- Lever that swings a breaker's moving contact and shows its state at the front.
- Datum: its axis; y to the front, z from the pole's middle; contacts just touching.
- It turns 15° to open and 7° further after touching. A case rib stops it open, at radius 10.7.
- Bearings: holes of 3.2 (from z = -4.7 to -8.1) and 3.1 (6.3 to 8.1).
- Contact: z = -0.5 to 1.5, pivot hole 3.1 at (3, 11.5); a second hole, of 4.6, rests on the shaft until the contacts touch. Pawl: z = 1.6 to 4.6, same pivot, hole 3.2.
- Latch: z = 1.6 to 6.2, hole 3.15 on the axis. Its shoulder rests against the rocker at (-6, -2.9), held there by a spring whose tail bears on the rocker at (-5.6, -1), z = 6.
- Front wall's inner face: y = 16.8. Window: 2.6 wide about x = 2, z = -4 to 0.
- Pivot load: 15 N from the contact; 14 N from the pawl (the link's 17, less part of the latch's 5).
- The contact is live.
- 132,000 yearly.

Shaft, pivot pin, latch peg and flag are one moulding, so their distances come from the mould and not from assembly. Contact, pawl and latch all drop on from the same side, which suits 132,000 a year.

PBT takes up little water, so pin, peg and flag keep their places. It also insulates the live contact, and the glass fibre carries the load. The pawl's 14 N acts 3.7 mm up the 3 mm pin: 14 x 3.7 / 2.65 mm³ = 20 MPa, about a sixth of the material's strength.

The free end of the shaft tapers by 0.5° a side for the mould. A lug beside the pin meets the case's stop.

The flag is a rim at radius 15.5 to 16.5, 0.3 mm behind the front wall. It moves with the rocker, not the handle. Its 34° fill the window both at ON and at OFF, so in one colour it shows nothing. It still needs two printed colours.

CAD program (CadQuery, mm):

```python
"""Branch rocker."""

import math
import cadquery as cq

DRAFT = 0.5
PLAY = 0.1
RIB_T = 1
SHAFT_D = 3
SHAFT_END = 7.9
HUB_D = 5.2
LEVER_IN, LEVER_OUT, CONTACT_TOP, LATCH_TOP = 2.8, 4.6, 1.5, 6.2
PIN, FLAG_R = (3, 11.5), (15.5, 16.5)
STOP_LUG = (-2, 10.5)
STOP_LUG_R = 1.2
REST_PEG, REST_PEG_D, PEG_ARM_RADII = (-6, -1.9), 2, (2, 1.4)
PIN_D, FLAG = 3, (61, 95)
CONTACT_T = 2
CONTACT_SEAT = CONTACT_TOP - CONTACT_T - PLAY


def polar(radius, angle, centre=(0, 0)):
    return (centre[0] + radius * math.cos(math.radians(angle)), centre[1] + radius * math.sin(math.radians(angle)))


def heading(start, end):
    return math.degrees(math.atan2(end[1] - start[1], end[0] - start[0]))


def level(z):
    return cq.Workplane("XY", origin=(0, 0, z))


def arm(z, a, b, radii):
    """Two round ends and the tangents between them."""
    radius_a, radius_b = radii
    spread = math.degrees(math.acos((radius_a - radius_b) / math.dist(a, b)))
    along = heading(a, b)
    return (
        level(z)
        .moveTo(*polar(radius_a, along + spread, a))
        .threePointArc(polar(radius_a, along + 180, a), polar(radius_a, along - spread, a))
        .lineTo(*polar(radius_b, along - spread, b))
        .threePointArc(polar(radius_b, along, b), polar(radius_b, along + spread, b))
        .close()
    )


def spun(points, centre=(0, 0)):
    """Revolves a profile of radii and heights about an upright axis."""
    return (
        cq.Workplane("XZ", origin=(centre[0], centre[1], 0))
        .polyline(points)
        .close()
        .revolve(360, (0, 0, 0), (0, 1, 0))
    )


def inset(height):
    """What the mould's draft takes off a side over a height."""
    return height * math.tan(math.radians(DRAFT))


sector = (
    level(-LEVER_OUT)
    .moveTo(0, 0)
    .lineTo(*polar(FLAG_R[1], FLAG[0]))
    .threePointArc(polar(FLAG_R[1], sum(FLAG) / 2), polar(FLAG_R[1], FLAG[1]))
    .close()
    .extrude(LEVER_OUT - LEVER_IN)
)

rim_h = 2 * LEVER_IN
wedge = (
    level(-LEVER_IN)
    .polyline([(0, 0), *[polar(2 * FLAG_R[1], angle) for angle in FLAG]])
    .close()
    .extrude(rim_h, taper=DRAFT)
)
rim = spun([
    (FLAG_R[0], -LEVER_IN),
    (FLAG_R[1], -LEVER_IN),
    (FLAG_R[1] - inset(rim_h), LEVER_IN),
    (FLAG_R[0] + inset(rim_h), LEVER_IN),
]).intersect(wedge)

hub = level(-LEVER_OUT).circle(HUB_D / 2).extrude(CONTACT_SEAT + LEVER_OUT)
stop = arm(-LEVER_OUT, PIN, STOP_LUG, (HUB_D / 2, STOP_LUG_R)).extrude(CONTACT_SEAT + LEVER_OUT)

shaft_h = SHAFT_END - CONTACT_SEAT
chamfer = 2 * PLAY
shaft = spun([
    (0, CONTACT_SEAT),
    (SHAFT_D / 2, CONTACT_SEAT),
    (SHAFT_D / 2 - inset(shaft_h - chamfer), SHAFT_END - chamfer),
    (SHAFT_D / 2 - inset(shaft_h) - chamfer, SHAFT_END),
    (0, SHAFT_END),
])

peg_r = (REST_PEG_D + PLAY) / 2
peg_top = LATCH_TOP + RIB_T
rest_peg = spun(
    [(0, -LEVER_IN), (peg_r, -LEVER_IN), (peg_r - inset(peg_top + LEVER_IN), peg_top), (0, peg_top)],
    REST_PEG,
)

lever = (
    sector
    .union(arm(-LEVER_OUT, (0, 0), PIN, (HUB_D / 2, HUB_D / 2)).extrude(LEVER_OUT - LEVER_IN))
    .union(arm(-LEVER_OUT, (0, 0), REST_PEG, PEG_ARM_RADII).extrude(LEVER_OUT - LEVER_IN))
    .union(rim)
    .union(hub)
    .union(stop)
    .union(level(-SHAFT_END).circle(SHAFT_D / 2).extrude(SHAFT_END - LEVER_OUT))
    .union(shaft)
    .union(rest_peg)
    .union(level(CONTACT_SEAT).moveTo(*PIN).circle(PIN_D / 2).extrude(LEVER_OUT - CONTACT_SEAT))
)

result = lever
```
